- Carries the lower edge of a target board under a slot in a robot's deck, and keeps rain off the batteries and electrics below.
- Datum: the deck's underside, and either end of the 1,293 mm frame.
- Board: up to 30 mm thick, 1,200 long, 15 kg, its lower edge about 40 below the deck.
- Uprights, centred 15 from each end, measure 41 across their thread heads. Each has an M8 thread on both sides, 23.5 below the deck.
- Posts, 40 wide, pass down from 30.5 to 66.5 from each end. They are channels, 36 wide inside, open toward the board and at the foot.
- Deck screws, M5, come down at 120.5, 646.5 and 1,172.5 from the front end, 33 each side of the centre.
- 60 a year, outdoors.

One folded hat section does all three jobs: it carries the board, backs the deck and works as a gutter. It is 2 mm S235, laser cut, folded and powder coated.

The trough is 41.8 mm wide inside, 0.4 mm a side over the uprights, and 42 mm deep. Four M8 screws hold it through its walls. The flanges reach 48 mm from the centre and take six M5 clinch nuts for the deck.

At each end the floor is cut away for 69.5 mm, so the posts pass between the walls. There a 30 mm wide spout bends down at 45 degrees into the post's channel, and the rain that it catches runs down inside the post. What runs along the walls, in the 5.9 mm on each side of the spout, drips off the floor's edge 3 mm short of the post and falls to the ground, clear of the batteries and electrics.

The board hardly loads it: 150 N × 1,263 / 4 / 4,600 mm³ = 10 MPa. The spouts are folded first; the last wall needs a gooseneck punch.

CAD program (CadQuery, mm):

```python
"""Spine. A hat section under the slot: the board stands in it, the posts pass through its forked ends, and a spout leads the rain into each post.

x counts from 3.5 ahead of the frame's front end, and z from the ground: the deck's underside is at 470.5."""

import math
import cadquery as cq

LENGTH = 1300
DECK_Z = 472
SKIN = 1.5
SHEET = 2
DECK_SCREW_X, DECK_SCREW_Y = (124, LENGTH / 2, LENGTH - 124), 33
CLEAR = {3: 3.4, 4: 4.5, 5: 5.5, 6: 6.6, 8: 9, 10: 11}
END_GAP = 2
TUBE_W = 40
TUBE_H = 30
RIVET_HEAD = 0.5
FRAME_END = SKIN + END_GAP
UPRIGHT_X = FRAME_END + TUBE_H / 2
UPRIGHT_SEAT = TUBE_W / 2 + RIVET_HEAD
SPINE_PLAY = 0.4
SPINE_Y, SPINE_FLANGE, SPINE_DEPTH, SPINE_FORK, SPINE_SCREW_Z = UPRIGHT_SEAT + SPINE_PLAY, 48, 44, 73, 447
SPOUT_W, SPOUT_X, SPOUT_L, SPOUT_FALL = 30, 52, 12, 45
CLINCH = {4: (5.4, 7.9, 2), 5: (6.4, 8.7, 2), 6: (8.7, 11, 4)}  # shank, body, height


def polar(r, degrees):
    return r * math.cos(math.radians(degrees)), r * math.sin(math.radians(degrees))


def folded(workplane, line, t, r=None):
    """The section of a sheet that lies to the left of a line of corners, bent at the inside radius r."""
    r = r or t
    corners = [cq.Vector(*p) for p in line]
    ways = [(b - a).normalized() for a, b in zip(corners, corners[1:])]
    lefts = [cq.Vector(-w.y, w.x) for w in ways]
    mitres = [lefts[0], *((a + b) * (1 / (1 + a.dot(b))) for a, b in zip(lefts, lefts[1:])), lefts[-1]]
    back = [p + m * t for p, m in zip(corners, mitres)]
    outside = [a.cross(b).z > 0 for a, b in zip(ways, ways[1:])]

    outline = corners + back[::-1]
    front_radii = [r + t * o for o in outside]
    back_radii = [r + t * (not o) for o in outside]
    radii = [0, *front_radii, 0, 0, *back_radii[::-1], 0]

    section = workplane.moveTo(outline[0].x, outline[0].y)
    for i in range(1, len(outline)):
        p = outline[i]
        if radii[i]:
            before = (outline[i - 1] - p).normalized()
            after = (outline[i + 1] - p).normalized()
            reach = radii[i] / math.tan(before.getAngle(after) / 2)
            start, end = p + before * reach, p + after * reach
            section = section.lineTo(start.x, start.y).tangentArcPoint((end.x, end.y), relative=False)
        else:
            section = section.lineTo(p.x, p.y)
    return section.close()


RAIL_L = LENGTH - 2 * FRAME_END

top, web = DECK_Z - SKIN, SPINE_Y + SHEET
line = [(-SPINE_FLANGE, top - SHEET), (-web, top - SHEET), (-web, top - SPINE_DEPTH), (web, top - SPINE_DEPTH), (web, top - SHEET), (SPINE_FLANGE, top - SHEET)]
spine = folded(cq.Workplane("YZ", origin=(FRAME_END, 0, 0)), line, SHEET).extrude(RAIL_L)

forks = (
    cq.Workplane("XY", origin=(0, 0, top - SPINE_DEPTH))
    .pushPoints([(0, 0), (LENGTH, 0)])
    .box(2 * SPINE_FORK, 2 * SPINE_FLANGE, 4 * SHEET)
)
spine = spine.cut(forks)

knee = (SPOUT_X, top - SPINE_DEPTH)
run, fall = polar(SPOUT_L, SPOUT_FALL)
spout = folded(
    cq.Workplane("XZ"), [(knee[0] - run, knee[1] - fall), knee, (SPINE_FORK + 5, knee[1])], SHEET
).extrude(SPOUT_W / 2, both=True)
spine = spine.union(spout).union(spout.rotate((LENGTH / 2, 0, 0), (LENGTH / 2, 0, 1), 180))

deck_screws = (
    cq.Workplane("XY", origin=(0, 0, top))
    .pushPoints([(x, side * DECK_SCREW_Y) for x in DECK_SCREW_X for side in (-1, 1)])
    .circle(CLINCH[5][0] / 2)
    .extrude(-2 * SHEET)
)
post_screws = (
    cq.Workplane("XZ", origin=(0, 0, SPINE_SCREW_Z))
    .pushPoints([(UPRIGHT_X, 0), (LENGTH - UPRIGHT_X, 0)])
    .circle(CLEAR[8] / 2)
    .extrude(SPINE_FLANGE, both=True)
)
spine = spine.cut(deck_screws).cut(post_screws)

result = spine
```
